Behind a drone's fuel tank, a cross wall must hold the fuselage's shape and stop the tank from sliding aft. Measure from the belly's outer face on the centreline. The skin, 2.8 mm thick, is 440 mm wide outside and 514 mm high; from 362 mm up it is a screwed cover that must lift off. Longerons of 25 x 25 x 3 mm angle have their corners 202 mm out and 137 mm up, with legs inward and down; sills of 20 x 30 x 4 mm angle have theirs 217 mm out and 264 mm up, with the 20 mm leg inward and the 30 mm leg up. All four run through and are bonded.

The tank's end lies 12 mm ahead, from 41 to 286 mm up, and presses through a 200 x 110 mm cushion with up to 0.33 kN. Cables and a fuel hose, each up to 10 mm thick, cross just above the tank. A brake hose passes 70 mm out on each side, 24 mm up; a 5 mm cable shares the right one's way. The yearly need is 12.

Plywood is light, bonds well to skin and angles, and is stiff enough at 6 mm. I cut the wall by laser and seal it with varnish.

The part behind the tank stays closed, apart from two 20 mm holes for the brake hoses. Taken as a strip 288 mm high that spans 404 mm between the longerons, it sees about 25 N m from the cushion. On 1,730 mm³ that is 15 MPa, which birch plywood carries easily.

Above the tank there is little load, so a window of 270 x 151 mm saves weight and passes the cables and fuel hose. Its lower edge lies 5 mm above the tank's top and gives them a ledge to be bonded to. Its corners have a 60 mm radius.

The notches fit the angles closely on their two bonded faces and leave 0.8 mm on the others, so that sawn stock goes in without filing. Under the cover the wall's edge stands clear, by just under 1 mm at the crown, and gets no glue.

CAD program (CadQuery, mm):

```python
"""Rear bulkhead. On the wall x runs to the right, y up and z aft; the belly's outer face on the centreline is at y = 498 (KEEL)."""

import math
import cadquery as cq

BOND = 0.15
STOCK_PLAY = 0.8  # an extrusion is bonded against two sides of its window, and has this room on the others
HULL_WALL = 2.8
HALF, KEEL, WAIST, CROWN = 220, 498, 770, 1012
FULL_TOP, FULL_BELLY, DEADRISE = 2.3, 4, 0.03
PLY = 6
SILL_Y = 216.6
SILL_Z = 762
SILL = (20, 30, 4)
RAIL_Y, RAIL_Z, RAIL = 202, 635, (25, 25, 3)
TANK_TOP = 784
HOSE_Y = 70
HOSE_Z = 522
SIDES = (1, -1)  # right, left


def panel(x0, x1, y0, y1):
    return cq.Workplane("XY", origin=(x0, y0, 0)).box(x1 - x0, y1 - y0, PLY, centered=False)


def hull_point(angle):
    c, s = math.cos(math.radians(angle)), math.sin(math.radians(angle))
    full = FULL_TOP if s > 0 else FULL_BELLY
    reach = (abs(c) ** full + abs(s) ** full) ** (-1 / full)
    x = HALF * reach * c
    up = CROWN - WAIST
    down = WAIST - KEEL - DEADRISE * abs(x)
    return cq.Vector(x, WAIST + (up if s > 0 else down) * reach * s)


def hull_normal(angle):
    return (hull_point(angle + 0.01) - hull_point(angle - 0.01)).cross(cq.Vector(0, 0, 1)).normalized()


def hull_section(inset=0, headroom=0):
    """The outline, inset under the skin and by the headroom more at the crown."""
    points = []
    for angle in range(-90, 271, 6):
        depth = inset + headroom * max(math.sin(math.radians(angle)), 0)
        point = hull_point(angle) - hull_normal(angle) * depth
        points.append((point.x, point.y))
    steps = list(range(31))
    return cq.Workplane("XY").spline(points[:31], parameters=steps).spline(points[30:], parameters=steps).wire()


LINING = HULL_WALL + BOND

sill_window = panel(SILL_Y - SILL[0] - 0.1, 230, SILL_Z - 0.1, SILL_Z + SILL[1] + STOCK_PLAY)
rail_window = panel(RAIL_Y - RAIL[0] - STOCK_PLAY, RAIL_Y + 0.1, RAIL_Z - RAIL[1] - STOCK_PLAY, RAIL_Z + 0.1)

frame = hull_section(LINING, 0.8).extrude(PLY)
for window in (sill_window, rail_window):
    frame = frame.cut(window).cut(window.mirror("YZ"))
frame = frame.cut(panel(-135, 135, TANK_TOP + 5, 940).edges("|Z").fillet(60))
frame = frame.cut(cq.Workplane("XY").pushPoints([(s * HOSE_Y, HOSE_Z) for s in SIDES]).circle(20 / 2).extrude(PLY))

result = frame
```
